On the outside of a winch's upright, a steel sleeve and an M8 screw clamp a stop block that sits on the inside. We want a smooth cover round that clamp, so that ropes and fingers don't meet its edges.

From the upright's outer face:

- The sleeve has a 22 mm flange, 3 mm thick, against the plate, and a 14 mm body that ends at 7 mm.
- A flat washer, 16 mm across, sits on the sleeve's end under the screw's head.
- The slot behind is 12 mm wide and 46 mm long. The whole clamp moves 21 mm along it when the owner changes the setting.

Other parts leave 35 mm of radius round the screw. The sleeve takes all the clamping force, and the cover must not share it. It lives in sun and salt water. 250 a year.

The cover carries no load, so it is black nylon PA6, parted from rod, faced and counterbored. The black matters: natural PA6 turns brittle in the sun. It won't corrode or scratch the polished plate as it slides.

It is 40 mm across, well inside the 35 mm radius allowed, and hides most of the slot. The outer edge is rounded to 3 mm, so a rope slides off it. But the flat washer, a spring washer and the screw's head (1.6 + 2 + 5.3 mm) stand 8.9 mm out from the sleeve's end, and left bare, their edges would still meet ropes and fingers. So a bought push-on cap of soft black plastic, 9 mm deep inside, goes over them. It grips the 13 mm hexagon, reaches down over the 16 mm washer and comes off to change the setting.

Its thickness is 6.6 mm, 0.4 mm less than the sleeve's length, so the screw's force goes through the steel, whether the nylon is dry or soaked. Soaked, PA6 grows by up to 3%, about 0.2 mm here. At the sleeve's own 7 mm, the cover would grow past the sleeve and take a light squeeze, which the brief forbids. At 6.6 mm it grows to 6.8 mm, still short of the sleeve. The counterbore is 22.5 mm wide and 3.5 mm deep over the sleeve's 3 mm flange, and the bore is 14.5 mm over its body. That gives 0.5 mm of room on both diameters and over the flange.

The 16 mm flat washer overlaps the bore by 0.75 mm all round and keeps the cover from coming off.

The part in FreeCAD (millimetres):

```python
"""Declutcher washer."""

import FreeCAD as App
import Part
from FreeCAD import Vector

PAWL_WASHER_D, PAWL_WASHER_T = 40, 6.6  # soaked, the nylon grows to 6.8, still short of the 7 mm sleeve
SLEEVE_D, SLEEVE_RIM_D, SLEEVE_RIM, SLEEVE_PLAY = 14, 22, 3, 0.5  # takes the screw's clamp past the nylon

washer = Part.makeCylinder(PAWL_WASHER_D / 2, PAWL_WASHER_T)
top_edges = [e for e in washer.Edges if e.CenterOfMass.z > PAWL_WASHER_T - 0.01]
washer = washer.makeFillet(3, top_edges)

bore = Part.makeCylinder((SLEEVE_D + SLEEVE_PLAY) / 2, PAWL_WASHER_T + 2, Vector(0, 0, -1))
rim = Part.makeCylinder((SLEEVE_RIM_D + SLEEVE_PLAY) / 2, SLEEVE_RIM + SLEEVE_PLAY + 1, Vector(0, 0, -1))
washer = washer.cut(bore).cut(rim)

result = washer
Part.show(result)
```
